- A grip surface for the inner face of a robot thumb's first segment, where handles and tools rest.
- Datum: the thumb's base joint axis, x along the segment, y toward the gripping side, z = 0 at its middle plane.
- It lies on two hard plastic covers that meet in a seam at z = 0. Their common surface is 23.2 mm wide, with its crown at y = 13 at x = 20 and y = 12.3 at x = 35, rounding into the flanks.
- Screw heads, 4 mm across, on both flanks at (0, 0), (3, −11.3) and (52.3, 6.6) must stay reachable.
- The next segment moves beyond x = 50.
- Load: up to about 50 N from a held object, and rubbing along the thumb.
- Fitted after both covers. Indoors, with skin grease and light oil. 1,000 a year.

Held objects bring grease and oil, so the pad is NBR, pressed in a mould to the covers' own curve and bonded on. With that curve it lies down without tension that could lift its edges.

It is 0.8 mm thick: enough for grip, while the hard covers behind it keep the held object steady. It runs from about x = 8.5 to 49, short of the moving segment, and wraps down both flanks, deepest near x = 34. That gives the bond a wide area on each cover and hides the seam. The rounded outline stays clear of all the screw heads.

Four ribs, 4.5 mm apart from x = 19 to 32.5, cross the face and resist sliding along the thumb. They stand about 0.35 mm proud in the middle and run out toward the flanks.

The part in CadQuery (millimetres):

```python
"""Thumb pad."""

from math import acos, cos, degrees, hypot, radians, sin
import cadquery as cq

RUBBER, RIB_R, RIB_ARCH, RIB_SPAN = 0.8, 0.5, 2, 54
BASE_ROWS = ((-10, -8, 6, 10.3, 4, 4), (-5, -13, 10, 11, 4.5, 4), (0, -16.7, 12.4, 11.4, 5.2, 4), (8, -18.4, 13.2, 11.6, 5, 4), (20, -20, 13, 11.6, 4.5, 4), (35, -21.2, 12.3, 11.6, 4, 4.5), (50, -21.4, 11.8, 11.6, 3.8, 5.5), (60, -20.6, 10.8, 11.5, 3.4, 5.5), (68, -19.6, 9.6, 11, 3, 5))
THUMB_RIBS = (19, 23.5, 28, 32.5)


def turned(p, angle):
    return p * complex(cos(radians(angle)), sin(radians(angle)))


def xy(p):
    return p.real, p.imag


def outline(*discs):
    """The closed belt that runs anticlockwise round discs (x, y, r); a negative r is a hollow."""
    runs = []
    for (x0, y0, r0), (x1, y1, r1) in zip(discs, discs[1:] + discs[:1]):
        a, b = complex(x0, y0), complex(x1, y1)
        out = turned((b - a) / abs(b - a), -degrees(acos((r0 - r1) / abs(b - a))))
        runs.append((a + r0 * out, b + r1 * out))
    belt = cq.Workplane("XY").moveTo(*xy(runs[0][0]))
    for (_, q), (following, _) in zip(runs, runs[1:] + runs[:1]):
        belt = belt.lineTo(*xy(q))
        if abs(following - q) > 1e-6:
            belt = belt.tangentArcPoint(xy(following), relative=False)
    return belt.close()


def oval(angle, x, back, front, left, right, n_back, n_front, middle):
    """A point on a full oval across X, whose flanks lean a little for draft."""
    c, s = xy(turned(1, angle))
    n, depth = (n_front, front - middle) if c > 0 else (n_back, middle - back)
    r, lean = (1 + 0.026 / n**2) / (abs(c) ** n + abs(s) ** n) ** (1 / n), 0.04 * (1 - 2 / n)
    return x, middle + depth * r * c * (1 - lean * abs(s)), (left + right) / 2 + (right - left) / 2 * r * s * (1 - lean * abs(c))


def section(*row):
    """A smooth closed cubic spline whose control points lie on the oval."""
    count = 32
    poles = [cq.Vector(*oval((k + 2.5) * 360 / count, *row)) for k in range(count)]
    ring = poles + poles[:3]
    points = [(a + b * 4 + c) * (1 / 6) for a, b, c in zip(ring, ring[1:], ring[2:])]
    tangent = (poles[2] - poles[0]) * 0.5
    edge = cq.Edge.makeSpline(points, tangents=[tangent, tangent], parameters=range(count + 1), scale=False)
    return cq.Wire.assembleEdges([edge])


def even(rows, count):
    """Rows at even steps, on curves that pass through the given ones without overshoot."""
    steps = [hypot(b[0] - a[0], 2 * max(abs(v - u) for u, v in zip(a[1:5], b[1:5]))) for a, b in zip(rows, rows[1:])]
    rates = [[(v - u) / h for u, v in zip(a, b)] for a, b, h in zip(rows, rows[1:], steps)]
    slopes = [rates[0], *([2 * p * q / (p + q) if p * q > 0 else 0 for p, q in zip(a, b)] for a, b in zip(rates, rates[1:])), rates[-1]]
    out = []
    for i in range(count):
        s, k = i * sum(steps) / (count - 1), 0
        while k < len(steps) - 1 and s > steps[k]:
            s, k = s - steps[k], k + 1
        t, h = s / steps[k], steps[k]
        out.append([(1 + 2 * t) * (1 - t) ** 2 * a + t * (1 - t) ** 2 * h * p + t * t * (3 - 2 * t) * b + t * t * (t - 1) * h * q for a, b, p, q in zip(rows[k], rows[k + 1], slopes[k], slopes[k + 1])])
    return out


def inset(rows, wall=0):
    """The rows with both sides written out, and moved in by a wall."""
    rows = [r if len(r) == 7 else (*r[:3], -r[3], *r[3:]) for r in rows]
    spans = zip(rows[:1] + rows, rows, rows[1:] + rows[-1:])
    return tuple((r[0], *(r[i] + wall * hypot(1, (b[i] - a[i]) / (b[0] - a[0])) * (1 if i % 2 else -1) for i in range(1, 5)), *r[5:]) for a, r, b in spans)


def skin(rows, wall=0):
    sections = [section(*r, (r[1] + r[2]) / 2) for r in even(inset(rows, wall), 2 * len(rows) + 2)]
    return cq.Workplane(obj=cq.Solid.makeLoft(sections))


def ribbed(rows, places, wall=0):
    """A skin with grip ribs across its pad; they arch toward the tip and run out in the flanks."""
    fine = even(inset(rows, wall), 400)
    part = skin(rows, wall)
    for place in places:
        points = []
        for t in (k / 4 for k in range(-4, 5)):
            x, sink = place - RIB_ARCH * t**2, RIB_R * (0.3 + 1.4 * t**6)
            _, back, front, left, right, *fullness = min(fine, key=lambda r: abs(r[0] - x))
            points.append(cq.Vector(*oval(RIB_SPAN * t, x, back + sink, front - sink, left + sink, right - sink, *fullness, (back + front) / 2)))
        path = cq.Edge.makeSpline(points)
        start = cq.Plane(origin=path.positionAt(0), normal=path.tangentAt(0))
        part = part.union(cq.Workplane(start).circle(RIB_R).sweep(path))
    return part


def thumb_pad_blank():
    pad = outline((15.5, 17, 0), (11.5, 7, 3), (34, 10, 10.5), (47.5, 9, 0), (50, 17, 0)).extrude(14, both=True)
    return ribbed(BASE_ROWS, THUMB_RIBS, -RUBBER).intersect(pad)


result = thumb_pad_blank().cut(skin(BASE_ROWS))
```
